Where two links of a fryer robot meet, a ring must keep cleaning jets, fat and steam out of the gap, in air from 0 to 50 °C. Measured from the flat link face, the other piece's round spigot, 112 mm in diameter, starts at 2.5 mm and ends at a 116 mm shoulder at 6.4 mm; a metal band with a 114 mm bore is pushed over it from 2.0 to 6.4 mm. Inside the gap, keep clear of a 105 mm boss; where a seam turns, there is only a 90 mm flange inside, and the spigot is hollow, with a 108 mm bore that widens to 109 mm at its end. The link face is flat out to 115 mm. Half of the seams turn at up to 30 rpm, and the gap may vary by a few tenths. We need 3,000 a year.

The ring has to stay put on the spigot yet rub lightly on the link face, so I give it a cuff and a free lip. FKM stands hot fat and mild cleaners, and compression moulding forms both in one piece.

The cuff is 1.3 mm thick in a 1.0 mm space, so the band squeezes it by 23% and holds it. It is only 2.5 mm long, which leaves the displaced rubber room before the shoulder. A 0.85 mm web lies against the spigot's end and runs in to 106 mm, 0.5 mm clear of the boss all round. On a hollow spigot its inner 1.5 mm hangs over the bore, but the lip presses no more lightly there: the link face pushes the bent tip at about 113.6 mm, outside the 112 mm where the cuff holds the web, and so tips the web's inner edge toward the link face, not into the bore.

From there the lip leans outward to 113 mm, so that a jet presses it shut. Drawn free, its tip stands 0.6 mm past the link face. Fitted, it bends by that much and can follow the face as the gap varies. At 30 rpm the tip rubs at only 0.18 m/s.

CAD program (build123d, mm):

```python
"""Large seam seal."""

import math
from build123d import *

ARM_OFFSET = 148.4
WRIST_OFFSET = 110.7
PRESS = 0.02  # on a pressed seat; a bearing's ring takes half of it, as its maker asks
EDGE = 0.3
JOINT_SIZES = dict(
    name=("Large", "Wrist"),
    offset=(ARM_OFFSET, WRIST_OFFSET),
    outside=(116, 80),
    branch=(67, 47),  # axis to the branch's face
    band=(4.4, 3.2),
    seam_seal=(2, 1.5),
    cuff=(2.5, 1.4),  # of that seal on the spigot; squeezed, it fills 83 percent of its room
    land=(8, 6),  # round, beside the output's seam
    lid_face=(4.8, -1.2),  # of the 45 degree opening, from the crossing of the axes
    lid_rim=((153, 116), (113, 80)),
    lid_top=(92, 62),
    lid_top_at=((-10, 52), (-8, 44)),  # x, z
    lid_top_slope=(17, 20),
    lid_crown=(5, 3),
    lid_edge=(5, 4),
    lid_screws=(((-54, -30), (-54, 30), (54, -30), (54, 30)), ((-51, 0), (41, -17), (41, 17))),
    lid_screw=((3, 8), (2.5, 6)),
    lid_wall=(2.5, 2),
    lid_seat=(3, 2),  # under a screw head
    lid_stop=(5.4, 4.3),  # a collar round each screw that seats on the casting
    lid_thread=(4.8, 3.6),  # blind, so that no screw passes the gasket by
    lug=((9, 8), (7, 6.5)),  # width, depth
    wall=(4, 3.5),
    ledge=(9, 6),  # the ring that the drive is screwed to
    flange=(6, 4),  # under the link screws
    pilot=((66, 3), (40, 2)),  # diameter, length
    link_circle=(80, 50),
    link_screw=((6, 14), (4, 10)),
    dowel=((5, 10), (3, 6)),
    dowel_proud=(4, 2),
    # The drive: z runs from its output face toward the lid.
    case=(90, 59),
    output=(9, 6.5),  # thickness of the output flange
    hub_pilot=((30, 3), (20, 2)),
    hub_circle=(44, 28),
    hub_screws=(10, 6),
    hub_screw=((6, 16), (5, 10)),
    hub_dowel=((6, 12), (5, 10)),  # half in the flange, half in the reducer
    hub_dowel_circle=(56, 33),
    hub_seal=((26, 1.5), (17, 1)),  # O-ring: bore, cord
    rollers=(70, 46),  # pitch circle of the crossed rollers
    mount=(24, 17),  # back of the output bearing
    mount_flange=(8, 6),
    mount_circle=(100, 66),
    mount_screws=(12, 8),
    mount_screw=((4, 16), (3, 12)),
    gear_size=(25, 17),  # pitch diameter in tenths of an inch
    gear_end=(49, 36),
    gear_face=(10, 7),
    gear_pilot=(70, 46),
    gear_room=(72, 50),  # round the flexspline
    carrier_seal=((72, 1.5), (47, 1)),  # O-ring: bore, cord
    cam_hub=(9, 6),
    tube=((17, 21), (10, 13)),  # bore, outside
    shaft_seal=((25, 32, 4), (17, 23, 3)),
    tube_seal=((21, 29, 4), (13, 19, 3)),
    bearing=((25, 37, 7), (17, 26, 5)),  # 6805, 6803
    inner_ring=(28.8, 19.9),
    tail_bearing=((20, 27, 4), (12, 18, 4)),  # 6704, 6701
    tail_inner_ring=(22.5, 14),
    boss=(43, 30),  # round each rotor bearing
    collar=(28.5, 19.5),  # against an inner ring
    shoulder=(34, 23),  # against the rotor, and inside an outer ring
    stator=((54, 76, 26), (31, 50, 10)),  # bore, outside, stack
    slots=(18, 12),
    coil=((7, 9, 3), (6, 7.5, 3)),  # depth, width, overhang
    coil_trough=((12, 3), (0, 0)),  # width, depth; it takes the coils' ends in the carrier's floor
    rotor=((30, 53), (20, 30)),  # bore, outside
    rotor_dish=((4, 1), (0, 0)),  # how far the rotor's hub ends inside the magnets, in front and behind
    poles=(16, 10),
    spring=((0.45, 2.5, 50), (0.35, 1.8, 22)),  # strip, free height, newtons as fitted
    spring_width=(2.5, 1.5),
    end_plate=(5, 4),
    tie_circle=(83, 54.5),
    tie_screw=((4, 50), (2.5, 35)),
    lead_hole=((10, 35), (6, 23.5)),  # diameter, radius
    lead_slit=(3, 2),  # the motor's leads are laid in through it with their plug on
    lead_notch=(16, 10),
    hub_press=(0.05, 0.04),  # between ground faces
    barrel=((32, 30), (22, 20.5)),  # of the brake hub: diameter, across its flats
    brake_clip=((30.3, 1.5), (21, 1.2)),  # groove and thickness, as DIN 471
    clip_land=(2.6, 2),  # beyond the groove
    lining=(42, 30),
    brake_spring=((0.4, 2.4, 4.5, 163), (0.25, 1.5, 3.3, 50)),  # strip, fitted and free height, newtons as fitted
    brake_turns=(3, 2),  # of that spring, nested
    preload_ring=(1.5, 1),
    brake_ring=((48, 2), (34, 1.5)),
    tooth=((62, 8), (44, 6)),  # across the tips, width
    solenoid=((15, 18), (12, 14)),
    solenoid_thread=((10, 1), (8, 0.75)),
    solenoid_radius=(30, 21.5),
    plunger=(5, 4),
    code_ring=((21, 34.5), (15, 29.5)),  # bore and outside of the magnet
    code_pole=(1.5, 1.28),  # width of a pole on the master track
    code_hub=(26, 18),  # of the output ring
    code_shim=(37, 25),  # outside
    brake_plate=(86, 59),
    skirt=(64, 45),  # the brake plate's bore, round the teeth
    tie_pocket=(8, 6),
    plate_screw=((3, 20), (2.5, 14)),
    plate_grip=(6, 3.3),  # of that screw in the end plate
    pillar_circle=(71, 51),
    board=(82, 58),
    reader=(82, 57),
    board_flat=(36, 25),  # where the motor's leads pass
    plug=((5, 6, 7.5), (3, 5, 7)),  # for power and motor: pitch, width, mated height
    plug_amps=(30, 13),
    bus_plugs=((16, 31), (12, 23)),  # x of the plugs for tube and branch
    power_row=(-3, -2.5),
    signal_row=(8, 5.5),
    motor_plug=(28, 18.5),
    brake_plug=((12, 24.5), (19, 14)),
    header=((-22, 11), (12.5, 13.6)),
    bus_wire=(2.4, 1.7),
    motor_wire=(2, 1.2),
    rated=(140, 22),  # N m at the joint, with a gear of 80 and 75 percent; the gear's limit for average torque
    peak=(204, 54),
)
LARGE, WRIST = (type("Joint", (), {key: pair[k] for key, pair in JOINT_SIZES.items()}) for k in (0, 1))
PILLAR = 7
DECK = 4
SOLENOID_ANGLE = 90
RUNNING_GAP = 0.5
O_RING_SQUEEZE, O_RING_ROOM = 0.2, 0.5  # share of the cord
STEP = 1.5  # of the pilots between gear, carrier and end plate
LIP = 1  # between shaft seal and bearing
SPRING_ROOM = 1
SPRING_PLAY = 0.3
THRUST_SHIM = 0.5
THRUST_LEDGE = 1
LINING = 1
HUB_FLANGE = 1.5
HUB_FLOOR = 1.5
TRACK = 6
CAM_STOP = 0.8  # the web in the wave generator that is pressed up to the shaft's end
CODE_RING, CODE_SPIGOT, CODE_HUB = 1.5, 2, 4.5  # thickness, the motor ring's spigot, height of the output ring's hub
CODE_SHIM = 0.5
SENSOR, SENSOR_GAP = 0.9, 0.4  # height of a sensor, and the air between it and its ring
BOARD = 1.6
BAND_WALL, SEAL_CUFF, SEAL_SQUEEZE = 1, 1.3, 0.3  # the seam band clamps the seam seal's cuff on the spigot
SEAL_ROOM, SEAL_HEEL, SEAL_WALL = 2.5, 5, 0.85  # link face to the spigot's end; the seal's reach in from the outside; its web and lip
SEAL_TIP, SEAL_ROOT, SEAL_BEND = 1.5, 0.9, 0.6  # the free lip's tip in from the outside; its root over the link face; how far the face bends it
BUSH_WALL = 0.5
for s in (LARGE, WRIST):
    s.out = s.offset - s.branch  # the crossing of the axes to the output face
    s.seam = s.band + s.seam_seal
    s.band_bore = s.outside - 2 * BAND_WALL
    s.spigot = s.band_bore - 2 * (SEAL_CUFF - SEAL_SQUEEZE)
    s.tube_face = s.outside - 2 * (SEAL_HEEL + RUNNING_GAP)
    s.bore = s.outside - 2 * s.wall
    s.dowel_seat = s.dowel[1] - s.dowel_proud
    s.dowel_hole = (s.dowel[0] + 0.1, s.dowel_proud + RUNNING_GAP)
    s.throat = s.case + 2 * RUNNING_GAP
    s.hub_thread = s.mount - RUNNING_GAP - HUB_FLOOR - s.output
    s.hub_gland, s.carrier_gland = (cord * (1 - O_RING_SQUEEZE) for _, cord in (s.hub_seal, s.carrier_seal))
    s.hub_dowel_angle = 180 / s.hub_screws
    s.hub_seal_at = s.output + s.hub_pilot[1]
    s.nose_end = s.hub_seal_at + s.hub_gland - EDGE
    s.carrier_groove = s.carrier_seal[1] + O_RING_ROOM
    s.ledge_top = s.mount + s.ledge - s.out
    s.pitch_circle = s.gear_size * 2.54
    s.shaft_bore = s.tube[1] + 2 * RUNNING_GAP
    s.cam_seat = s.bearing[0] - 0.5
    s.journal = s.bearing[0] + PRESS / 2
    s.hub_bore = s.journal - s.hub_press
    s.tail_seat = s.tail_bearing[1] - PRESS / 2
    s.cup_end = s.gear_end - STEP - 1
    s.front_bearing_at = s.gear_end - LIP
    s.seal_at = s.front_bearing_at - LIP - s.shaft_seal[2]
    s.cam_end = s.seal_at - 1
    s.shaft_at = s.cam_end - s.cam_hub
    s.tube_seal_at = s.shaft_at - CAM_STOP - s.tube_seal[2]
    s.track_at = s.tube_seal_at + LIP - TRACK / 2
    s.floor = s.front_bearing_at + s.bearing[2]
    s.stator_ledge = s.stator[1] - 2
    s.trough_bore, s.trough_at = s.stator_ledge - 2 * s.coil_trough[0], s.floor - s.coil_trough[1]
    s.stack_at = s.trough_at + 1 + s.coil[2]
    s.stack_end = s.stack_at + s.stator[2]
    s.rotor_at, s.rotor_end = s.stack_at + s.rotor_dish[0], s.stack_end - s.rotor_dish[1]
    s.rear_bearing_at = s.rotor_end + 2
    s.spring_at = s.rear_bearing_at + s.bearing[2]
    s.shim_end = s.spring_at + THRUST_SHIM
    s.spring_pocket = s.bearing[1] - 2 * THRUST_LEDGE
    s.spring_bore = s.spring_pocket - SPRING_PLAY - 2 * s.spring_width
    s.thrust_shim = (s.spring_bore, s.bearing[1] - SPRING_PLAY)
    s.motor_end = s.shim_end + SPRING_ROOM + STEP
    s.carrier_end = s.motor_end - s.end_plate
    s.barrel_at = s.motor_end + RUNNING_GAP
    s.clip_at = s.barrel_at + s.clip_land
    s.clip_end = s.clip_at + s.brake_clip[1]
    s.preload_at = s.clip_end + s.brake_spring[1]
    s.toothed_at = s.preload_at + s.preload_ring + LINING
    s.brake_end = s.toothed_at + s.brake_ring[1]
    s.hub_end = s.brake_end + LINING + HUB_FLANGE
    s.tail_at = s.hub_end - CODE_SPIGOT - s.tail_bearing[2]
    s.tail_seat_at = s.tail_at - 2 * RUNNING_GAP
    s.plate_at = s.brake_end + RUNNING_GAP
    s.plate_end = s.plate_at + DECK
    s.sleeve_bore = s.tube[0] - 2 * BUSH_WALL
    s.board_eye = s.tube[0] + 1
    s.reader_at = s.hub_end + CODE_SHIM + CODE_RING + SENSOR_GAP + SENSOR
    s.reader_top = s.reader_at + BOARD
    s.reader_ledge = s.skirt - 2
    s.plate_seat = s.motor_end + s.plate_screw[1] - s.plate_grip
    s.output_code_at = s.reader_top + SENSOR + SENSOR_GAP
    s.tube_at = STEP - s.pilot[1]
    s.tube_end = s.output_code_at + CODE_HUB - RUNNING_GAP
    s.driver_at = s.reader_top + PILLAR
    s.driver_top = s.driver_at + BOARD
    s.solenoid_at = (s.solenoid_radius * math.cos(math.radians(SOLENOID_ANGLE)), s.solenoid_radius * math.sin(math.radians(SOLENOID_ANGLE)))


def chamfered(*corners):
    """Points (r, z) of a half section from corners (diameter, z) or (diameter, z, chamfer)."""
    ring = [Vector(corner[0] / 2, corner[1]) for corner in corners]
    points = []
    for k, corner in enumerate(corners):
        if len(corner) == 2:
            points.append(ring[k])
        else:
            points += [ring[k] + (other - ring[k]).normalized() * corner[2] for other in (ring[k - 1], ring[(k + 1) % len(ring)])]
    return [(point.X, point.Y) for point in points]


def side_sketch(points):
    """A sketch on XZ through points (x, z) or (x, z, corner radius)."""
    with BuildSketch(Plane.XZ) as sketch:
        with BuildLine():
            Polyline(*[point[:2] for point in points], close=True)
        make_face()
        for x, z, radius in (point for point in points if len(point) == 3):
            fillet(sketch.vertices().sort_by_distance((x, z, 0))[0], radius)
    return sketch.sketch


def seam_seal_profile(s):
    """Drawn free. Its web lies on the spigot's end, and its lip leans outward, so that a jet presses it shut.
    Fitted, the lip runs about 0.7 inside the edge of the link face's flat, and follows that face 0.6 either way."""
    inside, outside, cuff_end = s.spigot - SEAL_SQUEEZE, s.band_bore + SEAL_SQUEEZE, SEAL_ROOM + s.cuff
    heel, tip, web = s.outside - 2 * SEAL_HEEL, s.outside - 2 * SEAL_TIP, SEAL_ROOM - SEAL_WALL
    fold, slope = heel + 2 * SEAL_WALL, (SEAL_ROOT + SEAL_BEND) / (SEAL_HEEL - SEAL_TIP)
    return chamfered((outside, cuff_end), (inside, cuff_end), (inside, SEAL_ROOM), (heel, SEAL_ROOM), (heel, SEAL_ROOT), (tip, -SEAL_BEND), (tip, SEAL_WALL - SEAL_BEND),
                     (fold, SEAL_ROOT + SEAL_WALL * (1 - slope)), (fold, web), (outside, web, EDGE))


profile = seam_seal_profile(LARGE)

with BuildPart() as part:
    revolve(side_sketch(profile), Axis.Z)

result = part.part
```
